A plywood stand for a drone has four upright corners, and each is held square from inside by two of these, near the top and near the bottom, 480 a year. The panels are 6 mm thick and meet at 90°; M4 × 10 screws come through them from outside, at 15 and 42 mm from the inner corner and at 13 and 35 mm from the bracket's outer edge, though the end panels use only the row at 13. Someone may lift stand and aircraft, 95 N together, by a single corner.

One part should fit all eight places, turned or upside down. So both legs carry the same four holes, though two stay empty on an end panel.

It is cut from 4 mm aluminium 5052-H32, which bends well, and folded twice. The holes are tapped M4, so no nuts are needed: a 10 mm screw through 6 mm of plywood reaches 4 mm into the leg, nearly six turns.

The legs are 52 mm long and the bracket is 44 mm high. If one bracket took the whole 95 N square to a leg at its far screws, 42 mm out, its 36 mm high bend would see about 42 MPa, well below yield.

A triangular stay is folded from the first leg's top edge and stiffens that leg. It starts 9 mm from the corner, clear of the other bend, and ends 5 mm short of the second leg, so it does not tie the two together.

The model, in build123d:

```python
"""Corner bracket. Its legs lie along x and y; the stay is folded from the first leg's top edge, at z = 0."""

from build123d import *

BRACKET_LEG = 52
BRACKET_H = 44
BRACKET_T = 4
BRACKET_COLUMNS, BRACKET_ROWS = (15, 42), (13, 35)
X = Vector(1, 0, 0)
Y = Vector(0, 1, 0)
CUT, KEEP = Mode.SUBTRACT, Mode.INTERSECT


def rod(d, start, way, length, place=Location()):
    return place * Solid.make_cylinder(d / 2, length, Plane(start, z_dir=way))


def bracket_gusset():
    """The stay across a corner bracket, seen from above."""
    with BuildSketch() as stay:
        edge = 2 * BRACKET_T
        Polygon((edge + 1, edge), (BRACKET_LEG, edge), (BRACKET_LEG, edge + 4), (edge + 5, BRACKET_LEG), (edge + 1, BRACKET_LEG), align=None)
        Polygon((edge + 1, edge + 12), (BRACKET_LEG - 16, edge + 12), (edge + 1, BRACKET_LEG - 5), align=None, mode=CUT)
    return stay.sketch


t, r = BRACKET_T, 2 * BRACKET_T
with BuildPart() as bracket:
    with BuildSketch(Plane.XY.offset(-r)):
        RectangleRounded(200, 200, r, align=(Align.MIN, Align.MIN))
        with Locations((t, t)):
            RectangleRounded(200, 200, t, align=(Align.MIN, Align.MIN), mode=CUT)
        Rectangle(BRACKET_LEG, BRACKET_LEG, align=(Align.MIN, Align.MIN), mode=KEEP)
    extrude(amount=r - BRACKET_H)
    with BuildSketch(Plane.YZ.offset(r + 1)):
        with Locations((r, -r)):
            Circle(r)
            Circle(t, mode=CUT)
            Rectangle(r, r, align=(Align.MAX, Align.MIN), mode=KEEP)
    extrude(amount=BRACKET_LEG - r - 1)
    extrude(bracket_gusset(), amount=-t)
    for c in BRACKET_COLUMNS:
        for z in BRACKET_ROWS:
            add([rod(4, (c, 0, -z), Y, t), rod(4, (0, c, -z), X, t)], mode=CUT)                   # M4

result = bracket.part
```
